- Joins the front and rear arm plates of a small racing quadcopter, which meet at x = 0, and carries the battery below.
- Datum: centre of the craft, x toward the tail.
- Screws: countersunk M3, heads 6.72 mm across, at (±15.25, ±15.25) and (±24, ±24). No head may touch the battery.
- Other screw heads, 5.7 mm across, hang under the arms at (±37.2, ±12.5); stay clear of them.
- The arms leave at 45 degrees and are 15 mm wide.
- A battery strap 15 mm wide wraps the middle, its inner faces at y = ±13.
- Two battery pads, 17 x 38 mm, are glued on at x = ±17.5.
- Load: 30 N upward at x = 76 and again at x = -76, with the middle held.
- Outdoor use, dry; light and cheap to replace.
- 2,000 a year.

The strap fixes the weak place. Notches 16 mm wide leave a waist of 26 mm, and all the bending between front and rear crosses it: 30 N x 76 mm = 2.28 N m.

In phenolic laminate 3 mm thick the section is 26 x 3² / 6 = 39 mm³, so the stress is 58 MPa against about 100 MPa. At 2 mm it would be 132 MPa. The laminate is cheap and routs to this outline from flat sheet.

The same 3 mm takes the countersinks. Each cone is 1.76 mm deep and leaves 1.24 mm of straight hole under it, so all eight heads lie flush on the battery's side.

Four short stubs follow the arms to 42 mm from the centre, past the outer screws at 34 mm. Between the stubs the end edges stop at x = ±27, about 7 mm short of the hanging screw heads.

The part in FreeCAD (millimetres):

```python
"""Bottom plate. Lies with its countersinks up; they face the battery."""

import FreeCAD as App
import Part
from FreeCAD import Vector
from math import cos, radians, sin, tan

ARM_W = 15
ARM_ANGLE = 45
BOTTOM_T, COUNTERSINK = 3, 6.72  # the bottom plate carries the arms across their split, and hides its ISO 10642 heads from the battery
STRAP_NOTCH = 8
STRAP_Y = 13
BOTTOM_X, BOTTOM_REACH = 27, 42  # bottom plate
ROOT_SCREW = 24
CLEAR_M3 = 3.2
STACK = 30.5  # standard board pattern, M3 on a 30.5 square


def polar(r, angle):
    return r * cos(radians(angle)), r * sin(radians(angle))


def on_arm(along, across, angle=ARM_ANGLE):
    """A point given along and across the arm that points at that angle."""
    c, s = polar(1, angle)
    return along * c - across * s, along * s + across * c


def rounded(corners):
    """The face inside corners (x, y, radius)."""
    points, bends = [Vector(x, y, 0) for x, y, r in corners], []
    for k, (corner, (*_, r)) in enumerate(zip(points, corners)):
        back = (points[k - 1] - corner).normalize()
        on = (points[(k + 1) % len(points)] - corner).normalize()
        half = back.getAngle(on) / 2
        middle = (back + on).normalize()
        bends.append([corner + back * (r / tan(half)), corner + middle * (r / sin(half) - r), corner + on * (r / tan(half))])
    edges = []
    for a, b in zip(bends, bends[1:] + bends[:1]):
        edges += [Part.Arc(*a).toShape(), Part.LineSegment(a[-1], b[0]).toShape()]
    return Part.Face(Part.Wire(edges))


SIDE_V = ARM_W / 2 / cos(radians(ARM_ANGLE))
STRAP_CORNERS = [(STRAP_NOTCH, STRAP_NOTCH + SIDE_V, 2), (STRAP_NOTCH, STRAP_Y, 1.2)]

quarter = [(BOTTOM_X, BOTTOM_X - SIDE_V, 3), (*on_arm(BOTTOM_REACH, -ARM_W / 2), 5), (*on_arm(BOTTOM_REACH, ARM_W / 2), 5), *STRAP_CORNERS]
half = quarter + [(-x, y, r) for x, y, r in quarter[::-1]]
plate = rounded(half + [(-x, -y, r) for x, y, r in half]).extrude(Vector(0, 0, BOTTOM_T))

sink_depth = (COUNTERSINK - CLEAR_M3) / 2  # 90 degree countersink
holes = []
for pitch in (STACK, 2 * ROOT_SCREW):
    for x in (-pitch / 2, pitch / 2):
        for y in (-pitch / 2, pitch / 2):
            holes.append(Part.makeCylinder(CLEAR_M3 / 2, BOTTOM_T, Vector(x, y, 0)))
            holes.append(Part.makeCone(CLEAR_M3 / 2, COUNTERSINK / 2, sink_depth, Vector(x, y, BOTTOM_T - sink_depth)))

result = plate.cut(holes)
Part.show(result)
```
